- Output shaft of a toy gearbox. It carries one gear inside the box and a crank outside each wall. Datum: the middle of the box, along the shaft.
- Bearings: plain 2.7 mm holes in plastic, from 6.5 to 9.5 mm on both sides.
- Gear: bore 2.97 mm, from -6.3 to -1.8 mm, with a 0.3 mm x 45° chamfer at both mouths. It is pressed on from the negative end and must stop at its place.
- Cranks: bore 1.97 mm with the same chamfers, 3.4 mm thick, pressed on last. Their inner faces belong at 9.75 mm on each side.
- Torque: 17 mN m in use, 45 mN m at most, possibly all through one crank.
- A moving rod passes outside: nothing beyond 14 mm.
- 125 rpm, greased, indoors.
- 200,000 a year.

The assembly order sets the steps. The gear has to pass one crank's seat and a bearing journal before it reaches its own, so each diameter is larger than the one before: 2 mm at the ends, 2.5 mm in the bearings, 3 mm under the gear. No bore is then scraped by a press seat of its own size.

A 3.6 mm collar, 0.8 mm long, stops the gear. The journals end at 9.78 mm in short cones, on which the cranks stop, so none needs a gauge. The journals have 0.2 mm play in their holes.

The thinnest section lies at the roots of a crank's knurl, which sink about as far as its crests rise, to 1.83 mm. It carries 45 mN m at 16 x 45 / (π x 1.83³) = 37 MPa, which is low for steel.

Cold heading suits the shape and the volume: the ends are extruded and the middle is upset, with no turning. The three press seats, which the model shows plain, are then given straight knurls: 2.17 mm over the crests for the cranks and 3.17 mm for the gear. The shaft is 26 mm long, so it ends just inside the cranks' outer faces, clear of the rod.

The model, in CadQuery:

```python
"""Crank shaft."""

import cadquery as cq

SHAFT_D = 2
PIN_CHAMFER = 0.2
JOURNAL_D, GEAR_SEAT_D, COLLAR_D, COLLAR_L, OUTPUT_FACE = 2.5, 3, 3.6, 0.8, -1.8  # the crank shaft's steps: no bore passes a knurl of its own size
BOX_ROOM = 8
BOX_WALL = 1.5
BOX_HALF = BOX_ROOM + BOX_WALL
GEAR_HALF = 6.3
CRANK_SHAFT_L = 26


def crank_shaft_outline():
    """Radius and place along it. Each crank stops on the end of a journal, and the gear on the collar."""
    end, tip, step, journal, seat = CRANK_SHAFT_L / 2, SHAFT_D / 2, BOX_HALF + 0.28, JOURNAL_D / 2, GEAR_SEAT_D / 2
    half = [(0, end), (tip - PIN_CHAMFER, end), (tip, end - PIN_CHAMFER), (tip, step + journal - tip), (journal, step)]
    middle = [(journal, 0.2 - GEAR_HALF), (seat, 0.5 - GEAR_HALF), (seat, OUTPUT_FACE - 0.28), (COLLAR_D / 2, OUTPUT_FACE + 0.02), (COLLAR_D / 2, OUTPUT_FACE + COLLAR_L), (journal, OUTPUT_FACE + COLLAR_L + 0.3)]
    return [(r, -z) for r, z in half] + middle + half[::-1]


def spun(*outline):
    return cq.Workplane("XZ").polyline(outline).close().revolve(360, (0, 0), (0, 1))


result = spun(*crank_shaft_outline())
```
